This cover closes the gear chamber of a rotary stage from below and holds the table's lower bearing. Heights are from the base's mounting face, on the table's axis.
- Base: recess 65 mm across up to 3.5 mm, then a 48 mm bore, H7. Four M3 threads on a 55 mm circle at 45, 145, 225 and 315 degrees.
- Bearing: 42 mm outside, 7 wide, underside at 10.5; its seat coaxial with the cover's spigot within 0.025 mm.
- Ring nut: M44 × 1, 4 mm of thread starting at 1 mm, with a 41.5 mm nose that presses the bearing upward.
- An M4 lock screw reaches the nut's nose from the side, at 270 degrees and height 8.
- Worm: 13.8 mm across, axis 29 mm from the table's axis and 22 up; it may come 0.5 mm closer.
- Nothing may stand below the mounting face.
- Load: 100 N down, plus preload. Quantity: 300 a year.

Bearing and base must share one axis, so the spigot (47.99 mm, h6) and the 42 mm bearing seat are turned in one chucking, in 6061-T6. They leave a 3 mm wall between them. The spigot's play in the base's bore, 0.01 to 0.051 mm, comes on top of the seat's own error: it can shift the bearing by up to 0.026 mm from the bore's axis.

The flange is 64 mm across and 3 mm thick. It lies 0.5 mm above the mounting face, and countersunk screws keep their heads flush with it.

The M44 × 1 thread is 5.2 mm long. Above it, a 44.4 mm relief lets the threading tool run out. The lock screw's 4.5 mm hole opens into this relief, so it doesn't cut the thread.

The worm passes close to the upper rim. A square corner would lie 6.7 mm from the worm's axis, inside its 6.9 mm radius. A 2 mm chamfer gives 1.2 mm of clearance, and still more than 0.8 with the worm 0.5 mm closer.

The part in FreeCAD (millimetres):

```python
"""Bottom cover. Its z = 0 is the flange's underside, 0.5 above the base's mounting face."""

import FreeCAD as App
import Part
from FreeCAD import Vector
from math import cos, radians, sin

CLEAR = {3: 3.4, 4: 4.5}  # clearance holes
SUNK_D = 6.72
LEAD_IN = 0.5  # chamfers at seats and spigots
SLIP = 0.01  # least play of a register, taken off the spigot
MAIN_OD = 42
MAIN_B = 7
LOWER_Z = 10.5
CHAMBER_D = 48  # gear chamber and register of the cover
RECESS_H = 3.5
LOCK_Z = 8
COVER_D, COVER_T = 64, 3
COVER_RIM = 2  # chamfer that clears the worm by 1.2, and by 0.9 with the worm 0.5 closer
COVER_Z = RECESS_H - COVER_T
COVER_H = LOWER_Z + MAIN_B - COVER_Z
COVER_SCREW_CIRCLE, COVER_SCREW_ANGLES = 55, (45, 145, 225, 315)  # one is offset, so the lock hole lines up
COVER_SCREWS = [(COVER_SCREW_CIRCLE / 2 * cos(radians(a)), COVER_SCREW_CIRCLE / 2 * sin(radians(a))) for a in COVER_SCREW_ANGLES]
NUT_THREAD, COVER_THREAD_L, THREAD_RELIEF_D, THREAD_RELIEF_L = 44, 5.2, 44.4, 4.8


def section(*corners):
    """Half section of a round piece, from (diameter, height) corners."""
    points = [Vector(d / 2, 0, z) for d, z in corners]
    return Part.Face(Part.makePolygon(points + points[:1]))


spigot, seat = CHAMBER_D - SLIP, COVER_THREAD_L + THREAD_RELIEF_L
cover = section((NUT_THREAD, 0), (COVER_D, 0), (COVER_D, COVER_T), (spigot, COVER_T),
                (spigot, COVER_H - COVER_RIM), (spigot - 2 * COVER_RIM, COVER_H),
                (MAIN_OD + 2 * LEAD_IN, COVER_H), (MAIN_OD, COVER_H - LEAD_IN), (MAIN_OD, seat),
                (THREAD_RELIEF_D, seat), (THREAD_RELIEF_D, COVER_THREAD_L), (NUT_THREAD, COVER_THREAD_L)
                ).revolve(Vector(0, 0, 0), Vector(0, 0, 1), 360)

sink_h = (SUNK_D - CLEAR[3]) / 2  # 90 degree countersink
for x, y in COVER_SCREWS:
    cover = cover.cut(Part.makeCylinder(CLEAR[3] / 2, COVER_H, Vector(x, y, 0)))
    cover = cover.cut(Part.makeCone(SUNK_D / 2, CLEAR[3] / 2, sink_h, Vector(x, y, 0)))
cover = cover.cut(Part.makeCylinder(CLEAR[4] / 2, COVER_D, Vector(0, 0, LOCK_Z - COVER_Z), Vector(0, -1, 0)))

result = cover
Part.show(result)
```
